Design the tread for the drive wheels of an indoor transport vehicle that steers by turning its two wheels at different speeds, often on the spot.

The hub is aluminium with a plain cylindrical rim, 138 in diameter and 40 wide. Gearing and ride height fix the rolling diameter at 150. The wheel passes through a slot 46 wide in the chassis floor.

Each wheel carries up to 230 N and passes a peak torque of 10 Nm. It runs at 1 m/s on dry concrete with 2 mm joints. The tread must not creep on the rim. Quantity: 600 a year.

Rim and rolling diameter leave 6 mm for the tread. I choose polyurethane, moulded directly onto the primed rim: it resists wear on concrete, and the bond replaces any mechanical lock. Peak torque puts 10 Nm / 0.069 m = 145 N into a bond area of π × 138 × 40 = 17 300 mm², less than 0.01 MPa, so a plain rim is enough.

The tread is as wide as the rim, 40 mm, which leaves 3 mm each side in the floor slot. Its surface is crowned by 0.8 mm in radius. The wheel then bears near its middle, which keeps the effective track constant and reduces scrubbing when the vehicle turns on the spot. The largest diameter at mid-width is also where the mould parts, so both halves draw off freely. Edges are rounded at 3 mm so that they don't tear on floor joints.

CAD program (FreeCAD, mm):

```python
"""Tyre."""

import math

import FreeCAD as App
import Part
from FreeCAD import Vector

WHEEL_D, WHEEL_W = 150, 40
HUB_D = 138
TYRE_CROWN, TYRE_R = 0.8, 3

bore = HUB_D / 2

# crown arc through both shoulders and the middle of the tread
crown_r = ((WHEEL_W / 2) ** 2 + TYRE_CROWN ** 2) / (2 * TYRE_CROWN)
crown_c = Vector(WHEEL_D / 2 - crown_r, 0, WHEEL_W / 2)

# shoulder rounding, tangent to the side wall and to the crown
round_x = crown_c.x + math.sqrt((crown_r - TYRE_R) ** 2 - (WHEEL_W / 2 - TYRE_R) ** 2)
round_c = Vector(round_x, 0, TYRE_R)
to_crown = (round_c - crown_c).normalize()
to_middle = (to_crown + Vector(0, 0, -1)).normalize()

side_low = Vector(round_x, 0, 0)
mid_low = round_c + to_middle * TYRE_R
tread_low = round_c + to_crown * TYRE_R

side_high = Vector(side_low.x, 0, WHEEL_W - side_low.z)
mid_high = Vector(mid_low.x, 0, WHEEL_W - mid_low.z)
tread_high = Vector(tread_low.x, 0, WHEEL_W - tread_low.z)

bore_low = Vector(bore, 0, 0)
bore_high = Vector(bore, 0, WHEEL_W)

section = Part.Wire([
    Part.LineSegment(bore_low, side_low).toShape(),
    Part.Arc(side_low, mid_low, tread_low).toShape(),
    Part.Arc(tread_low, Vector(WHEEL_D / 2, 0, WHEEL_W / 2), tread_high).toShape(),
    Part.Arc(tread_high, mid_high, side_high).toShape(),
    Part.LineSegment(side_high, bore_high).toShape(),
    Part.LineSegment(bore_high, bore_low).toShape(),
])
tyre = Part.Face(section).revolve(Vector(0, 0, 0), Vector(0, 0, 1), 360)

result = tyre
Part.show(result)
```
